One end of a worm's tube needs a closure that holds the bearing in, keeps grease in and rain out, and carries the customer's motor. Zero is the tube's end face, and outward is plus.

The tube's bore is 88.9. Inside it a 1 mm shim ring, 68 to 88.5, lies on the bearing with its outer face at -40, and the bearing's cage needs 68 mm of free width behind it. The tube has four M12 x 1.25 threads at radius 53.2, 28° either side of the line towards the gear and of its opposite. Grease arrives through the tube wall at -28, on the side away from the gear. A 40 mm shaft nose turns inside and ends at +8.

The motor has an 82.55 pilot, up to 10 high, and two M12 bolts 106.4 apart on the gear line. Its flange sits at +25. The bearing pushes out with up to 337 kN. We build 1,200 a year.

The bearing's 337 kN goes straight through this cap into its four screws, 84 kN each, so it is 42CrMo4, and the screws are grade 12.9, with a proof load of 89 kN. It is turned from bar, with its lobed outline milled round the screws.

The spigot is 88.8 wide and 40 long and presses on the shim. It is hollowed to 68 for the cage. At its O-ring groove the section is still 2,040 mm², or 165 MPa. Two 6 mm ports let grease in behind the bearing, so the cap fits either way up.

A 40 x 62 x 7 shaft seal goes in from the inside against a shoulder. Its seat is bored in one chucking with the spigot and has a lead-in. The flange is 25 thick with an 82.6 recess for the pilot. The screw heads are sunk 13, below the motor's flange. The motor's two M12 threads run right through, so with the motor off, two bolts in them jack the cap out.

The model, in build123d:

```python
"""Motor cap."""

import math
from build123d import *

CLEAR_D, SINK_D, SINK = {10: 11, 12: 13}, {10: 17, 12: 19}, {10: 10.5, 12: 13}  # holes for socket screws
BREAK = 0.5
TUBE_END = 207
BOSS_R, LOBE_R, LOBE_ANGLE, LOBE_ROUND = 55, 64, 25, 15
CAP_ORING = (85, 2.5)
CAP_ORING_Z = -4.5
GLAND = 1.36  # a groove's width, in cords
CAP_T = 25
CAP_SCREW_ANGLE = 28
FLANGE_R, PILOT_D, PILOT_DEEP, THROAT_D = 106.4 / 2, 82.6, 10, 52  # motor flange SAE J744 A: pilot 82.55, 2 x M12 at 106.4
SPIGOT_D, SPIGOT_LONG, CAGE_D, CAGE_ROOM, GREASE_PORT = 88.8, 40, 68, 17, 6  # hollow for the bearing's cage and its grease
SEAL_OD = 62
SEAL_ROOM = 34
SEAL_DEEP = 42.5
SEAL_MOUTH = 62.8
SEAL_LEAD = 1.1
END_NIPPLE = 179  # behind the bearing, so that its grease passes through the rollers
LOBES = (90, 270)
CAP_SCREW_ANGLES = [side + way * CAP_SCREW_ANGLE for side in LOBES for way in (-1, 1)]
DOWN = (Align.CENTER, Align.CENTER, Align.MAX)


def polar(r, angle):
    return r * math.cos(math.radians(angle)), r * math.sin(math.radians(angle))


def circle_of(r, angles, z, flip=False):
    return [Pos(*polar(r, a), z) * Rot(180 * flip, 0, 0) for a in angles]


GREASE_SEATS = [Rot(0, 0, a) * Pos(SPIGOT_D / 2, 0, END_NIPPLE - TUBE_END) * Rot(0, 90, 0) for a in LOBES]  # two, so that a cap fits either way up


def drill(d, deep):
    Cylinder(d / 2, deep, align=DOWN, mode=Mode.SUBTRACT)


def counterbore(d, deep):
    drill(CLEAR_D[d], deep)
    drill(SINK_D[d], SINK[d])
    break_mouth(SINK_D[d])


def lead_in(d, mouth, deep):
    Cone(d / 2, mouth / 2, deep, align=DOWN, mode=Mode.SUBTRACT)


def break_mouth(d):
    lead_in(d, d + 2 * BREAK, BREAK)


def groove(corners):
    add(turned(corners), mode=Mode.SUBTRACT)


def gland(bore, cord, z):
    """Corners of an O-ring's groove round a spigot."""
    return [(bore / 2 + out, z + way * GLAND * cord / 2) for out, way in ((0, -1), (cord, -1), (cord, 1), (0, 1))]


def turned(points):
    with BuildPart() as part:
        with BuildSketch(Plane.XZ):
            Polygon(*points, align=None)
        revolve(axis=Axis.Z)
    return part.part


def lobed():
    """The outline of the caps and of the tube's ends."""
    with BuildSketch() as outline:
        with BuildLine():
            side = CenterArc((0, 0), BOSS_R, -LOBE_ANGLE, 2 * LOBE_ANGLE)
            upper = PolarLine(side @ 1, LOBE_R, 90 + LOBE_ANGLE) @ 1
            lower = PolarLine(side @ 0, LOBE_R, -90 - LOBE_ANGLE) @ 1
            Polyline(upper, (0, upper.Y), (0, lower.Y), lower)
        make_face()
        mirror(about=Plane.YZ)
        Circle(LOBE_R, mode=Mode.INTERSECT)
        fillet(outline.vertices().filter_by(lambda v: abs(v.Y) > BOSS_R / 2), LOBE_ROUND)
    return outline.sketch


def make_end_cap():
    """Blind, with two threads that jack it off."""
    with BuildPart() as cap:
        extrude(lobed(), amount=CAP_T)
        Cylinder(SPIGOT_D / 2, SPIGOT_LONG, align=DOWN)
        rims = cap.edges().group_by(Axis.Z)
        chamfer(rims[0] + rims[-1], BREAK)
        groove(gland(*CAP_ORING, CAP_ORING_Z))
        with Locations(Pos(0, 0, -SPIGOT_LONG) * Rot(180, 0, 0)):
            drill(CAGE_D, CAGE_ROOM)
        with Locations(*GREASE_SEATS):
            drill(GREASE_PORT, SPIGOT_D - CAGE_D)
        with Locations(*circle_of(FLANGE_R, CAP_SCREW_ANGLES, CAP_T)):
            counterbore(12, CAP_T)
        with Locations(*circle_of(FLANGE_R, LOBES, CAP_T)):
            drill(12, CAP_T)
            break_mouth(12)
    return cap.part


with BuildPart() as cap:
    add(make_end_cap())
    with Locations((0, 0, CAP_T)):
        drill(PILOT_D, PILOT_DEEP)
        break_mouth(PILOT_D)
    with Locations((0, 0, CAP_T - PILOT_DEEP)):
        drill(THROAT_D, CAP_T)
        break_mouth(THROAT_D)
    with Locations((0, 0, SEAL_DEEP - SPIGOT_LONG)):
        drill(SEAL_OD, SEAL_DEEP)
    with Locations((0, 0, SEAL_ROOM - SPIGOT_LONG)):
        drill(CAGE_D, SEAL_ROOM)
    with Locations(Pos(0, 0, SEAL_ROOM - SPIGOT_LONG) * Rot(180, 0, 0)):
        lead_in(SEAL_OD, SEAL_MOUTH, SEAL_LEAD)

result = cap.part
```
